You are closing the rear end of an oil-filled thruster and carrying its propeller shaft. The datum is the rear end of the motor housing, forward positive, in mm.

The housing is 140 outside and 120 in the bore, which opens to 121.4 over its last 15, with four radial M5 screws at 10. Two thrust bearings, 47 outside, fill 8 to 36, and a plate on four M4 screws (76 circle) holds them in. The shaft is 20 across. The face seal's fixed seat is 35 across, from −34 to −26; its turning part, backed by a washer 37 across, lies between there and the bearings. A wet bush, 23 outside and 20 long, ends at −120, just ahead of the propeller. The collar of a propeller guard, bore 128.4, sits from −28 to −4 on three M4 screws.

Thrust is 500 N both ways. The oil is 0.25 bar above the sea, whatever the depth. Water must be able to flow through the bush. Make 40 a year.

Bearings, seal and housing must share one axis, so the tail is a single piece of 6061-T6 turned from bar. Spigot, bearing seat and seal seat are cut in one chucking. It is hard anodised against the sea and painted outside.

The spigot enters the housing by 36 mm with 0.1 mm of play in radius. Its O-ring groove leaves 2.4 mm for a 3 mm cord, a squeeze of 20 %. The first 14 mm is 0.7 mm larger in radius, to suit a wider mouth in the housing, so the ring passes the screw holes unsqueezed.

A shoulder at 8 mm takes astern thrust from the bearings, and the screwed plate takes ahead thrust.

Outside, the tail tapers from the guard's seat to 64 mm across at the propeller, for a clean flow. A 5 mm hole at −45, between bush and seal, lets out the water that comes through the bush.

The part in build123d (millimetres):

```python
"""Pod tail. Holds the two thrust bearings, the face seal and the outer bush."""

import math
from build123d import *

PITCH = {2: 0.4, 3: 0.5, 4: 0.7, 5: 0.8, 6: 1, 8: 1.25, 10: 1.5, 12: 1.75, 16: 2}
Z = Vector(0, 0, 1)


def sin(degrees):
    return math.sin(math.radians(degrees))


def cos(degrees):
    return math.cos(math.radians(degrees))


def polar(radius, degrees, z=0):
    return Vector(radius * cos(degrees), radius * sin(degrees), z)


def hole(at, along, d, depth, **more):
    """A drilled hole. more: countersink (diameter), ream (diameter), angle (180 for a flat bottom)."""
    return dict(at=tuple(at), along=tuple(along), d=d, depth=depth, **more)


def tapped(at, along, m, thread, pitch=None):
    """A tapped hole, drilled three pitches deeper than its thread."""
    lead = pitch or PITCH[m]
    return hole(at, along, round(m - lead + 0.01, 1), thread + 3 * lead, tap=m, tap_depth=thread, **({"pitch": pitch} if pitch else {}))


def radial(kind, radius, z, angles, *sizes, **more):
    """Holes that point at the Z axis."""
    return [kind(polar(radius, a, z), -polar(1, a), *sizes, **more) for a in angles]


POD_D = 140
POD_R = POD_D / 2
POD_SPIGOT_R = 59.9
SPIGOT_L = 36
POD_ANGLES = range(45, 360, 90)
POD_SCREW_IN = 10
POD_GROOVE_IN = 24
POD_GROOVE_W = 4
POD_GROOVE_R = 57.6
POD_RELIEF, POD_RELIEF_L = 0.7, 15  # the O-rings pass the screw holes unsqueezed
BEARING_W = 14
BEARING_SEAT_R = 23.5
THRUST_Z = SPIGOT_L - 2 * BEARING_W
SEAL_L, SEAL_SEAT_L, SEAL_SEAT_R, SEAL_WASHER_T, CIRCLIP_T = 37.5, 8, 17.5, 3, 1.2  # EN 12756 face seal for a 20 mm shaft, length L1K
SEAL_BACK = THRUST_Z - CIRCLIP_T - SEAL_WASHER_T
SEAL_Z = SEAL_BACK - SEAL_L + SEAL_SEAT_L
TAIL_END, TAIL_END_R, GUARD_SEAT_R, GUARD_SEAT_Z, BUSH_L = -120, 32, 64, (-28, -4), 20
FLUSH_Z = -45
RETAINER_BOLT_R = 38


def place(origin, z=Z, x=None):
    return Location(Plane(origin, x_dir=x, z_dir=z))


def chain(points):
    """Edges through (u, v) points; (u, v, radius) is reached by an arc, counter-clockwise if the radius is positive."""
    edges = []
    for a, b in zip(points, points[1:]):
        start, end = Vector(a[0], a[1]), Vector(b[0], b[1])
        chord = end - start
        if len(b) == 3:
            rise = math.copysign(abs(b[2]) - math.sqrt(max(b[2] ** 2 - chord.length ** 2 / 4, 0)), b[2])
            edges.append(Edge.make_three_point_arc(start, (start + end) / 2 + chord.cross(Z).normalized() * rise, end))
        elif chord.length > 1e-6:
            edges.append(Edge.make_line(start, end))
    return edges


def half_section(outside, inside=()):
    """The face that is revolved: both lists run from the low end to the high end, in (radius, z)."""
    inside = list(inside) or [(0, outside[0][1]), (0, outside[-1][1])]
    ends = chain([inside[0][:2], outside[0][:2]]) + chain([outside[-1][:2], inside[-1][:2]])
    return Plane.XZ * Face(Wire(chain(outside) + chain(inside) + ends))


def drill(holes):
    """Cuts holes out of the part that is being built; threads are plain, at their major diameter."""
    cutters = []
    for h in holes:
        r, mouth = h.get("ream", h["d"]) / 2, h.get("countersink", 0) / 2
        side = [(mouth, -1), (mouth, 0), (r, mouth - r)] if mouth else [(h["tap"] / 2, -1), (h["tap"] / 2, h["tap_depth"]), (r, h["tap_depth"])] if "tap" in h else [(r, -1)]
        cutters.append(place(h["at"], h["along"]) * Solid.revolve(half_section([*side, (r, h["depth"])]), 360, Axis.Z))
    for cutter in cutters:
        add(cutter, mode=Mode.SUBTRACT)


def pod_groove(z):
    return (z - POD_GROOVE_W / 2, z + POD_GROOVE_W / 2, POD_GROOVE_R)


POD_PILOT_R = POD_SPIGOT_R + POD_RELIEF
GUARD_ANGLES = (0, 120, 240)
TAIL_OUT = [(TAIL_END_R - 1, TAIL_END), (TAIL_END_R, TAIL_END + 1), (GUARD_SEAT_R, GUARD_SEAT_Z[0] - 4), (GUARD_SEAT_R, GUARD_SEAT_Z[1]), (POD_R, GUARD_SEAT_Z[1]), (POD_R, 0),
            (POD_PILOT_R, 0), (POD_PILOT_R, POD_RELIEF_L - 1), (POD_SPIGOT_R, POD_RELIEF_L), (POD_SPIGOT_R, SPIGOT_L - 2), (POD_SPIGOT_R - 1, SPIGOT_L)]
TAIL_IN = [(12, TAIL_END), (11.5, TAIL_END + 0.5), (11.5, TAIL_END + BUSH_L), (10.5, TAIL_END + BUSH_L), (10.5, SEAL_Z - SEAL_SEAT_L), (SEAL_SEAT_R, SEAL_Z - SEAL_SEAT_L), (SEAL_SEAT_R, SEAL_Z - 1),
           (SEAL_SEAT_R + 1, SEAL_Z + 1), (20.5, SEAL_Z + 1), (20.5, THRUST_Z), (BEARING_SEAT_R, THRUST_Z), (BEARING_SEAT_R, SPIGOT_L - 0.5), (BEARING_SEAT_R + 0.5, SPIGOT_L)]
RETAINER_HOLES = [tapped(polar(RETAINER_BOLT_R, a + 45, SPIGOT_L), -Z, 4, 10) for a in POD_ANGLES]
GUARD_SCREW_Z = sum(GUARD_SEAT_Z) / 2
TAIL_HOLES = [*radial(tapped, POD_PILOT_R, POD_SCREW_IN, POD_ANGLES, 5, 9), *RETAINER_HOLES, *radial(tapped, GUARD_SEAT_R, GUARD_SCREW_Z, GUARD_ANGLES, 4, 11),
              *radial(hole, GUARD_SEAT_R, FLUSH_Z, [180], 5, GUARD_SEAT_R - 8)]
outside = TAIL_OUT
inside = TAIL_IN
holes = TAIL_HOLES
grooves = [pod_groove(POD_GROOVE_IN)]

with BuildPart() as part:
    revolve(half_section(outside, inside), Axis.Z)
    for z0, z1, root in grooves:
        revolve(half_section([(root + 30, z0), (root + 30, z1)], [(root, z0), (root, z1)]), Axis.Z, mode=Mode.SUBTRACT)
    drill(holes)

result = part.part
```
